Design the piston of a double-acting gripper cylinder. It moves 4.5 mm and drives a steel stem forwards and back. Heights are from the gripper's mounting face, with the piston at its rear stop.

- Bore 35 mm, smooth from z = 6.4 to 13.4, ending at z = 14.4. The seal must stay on the smooth length.
- Rear stop: the cover's flat floor at z = 4. A rim on the cover, 32 mm inside, rises to z = 5.2.
- Front stop: a hub 18 mm across at z = 13.4.
- Stem: 10.94 mm, its end at z = 7.1, with an M4 thread and an O-ring in that end. The stem is guided; the bore is not to be used as a bearing.
- Seal: X-ring 31.47 × 1.78 mm.
- Air at up to 8 bar on either side, which must reach the whole face from each stop.
- 1,500 a year.

The piston must fit a short space, so the front dish and the stem's seat lie within the height of the rim. It is 5.5 mm thick, turned from 7075 and anodised. Rim, groove and stem seat are cut in one chucking, so the seal runs true to the stem.

The rim is 34.75 mm across, 0.125 mm clear of the bore all round, because the stem does the guiding. The groove is 2.1 mm wide with a 32 mm root and squeezes the X-ring by 0.28 / 1.78 = 16 percent. Its 1 mm lands keep the seal between z = 6.4 and 13.

At the rear a 16 mm boss, 1.4 mm high, takes the stop and leaves the rest of the face open to air. In front, a 19 mm dish 0.6 mm deep receives the hub.

The stem sits 1.8 mm deep in an 11 mm seat. A countersunk M4 screw pulls it in and lies 0.2 mm below the boss. At 8 bar it carries 694 N, or 694 / 8.78 = 79 MPa.

The model, in CadQuery:

```python
"""Piston."""

import cadquery as cq

LEAD = 0.3                      # chamfer on the rim's edges and the mouth of the stem's seat
CLEAR = {2: 2.2, 2.5: 2.7, 3: 3.4, 4: 4.3}
CSK_HEAD = 2.24                 # head over thread, ISO 10642
BORE_D = 35
STEM_D = 11
PISTON_PLAY = 0.25              # the stem carries the piston, whose rim doesn't touch the bore
BOSS_D, BOSS_H, LAND = 16, 1.4, 1       # the piston stops on its boss and on the wall's hub, so that air gets behind it
DISH_D = 19
DISH = 0.6
GROOVE_W = 2.1
GROOVE_DEPTH = 1.5
PISTON_H = BOSS_H + 2 * LAND + GROOVE_W
STEM_SEAT = 1.8
STEM_THREAD = 4
PISTON_SINK = 0.2
PISTON_CSK_D = CSK_HEAD * STEM_THREAD + 2 * PISTON_SINK
PISTON_R, PISTON_GROOVE_R = (BORE_D - PISTON_PLAY) / 2, BORE_D / 2 - GROOVE_DEPTH

# Its rear stop is z = 0
rear, front, dish = BOSS_H, PISTON_H, PISTON_H - DISH
piston = (
    cq.Workplane("XZ")
    .polyline([
        (0, 0), (BOSS_D / 2, 0), (BOSS_D / 2 + BOSS_H, rear), (PISTON_R - LEAD, rear), (PISTON_R, rear + LEAD),
        (PISTON_R, rear + LAND), (PISTON_GROOVE_R, rear + LAND), (PISTON_GROOVE_R, front - LAND), (PISTON_R, front - LAND),
        (PISTON_R, front - LEAD), (PISTON_R - LEAD, front), (DISH_D / 2 + DISH, front), (DISH_D / 2, dish),
        (STEM_D / 2 + LEAD, dish), (STEM_D / 2, dish - LEAD), (STEM_D / 2, dish - STEM_SEAT), (0, dish - STEM_SEAT),
    ])
    .close()
    .revolve(360, (0, 0), (0, 1))
    .faces("<Z").workplane(origin=(0, 0, 0))
    .cskHole(CLEAR[STEM_THREAD], PISTON_CSK_D, 90)
)

result = piston
```
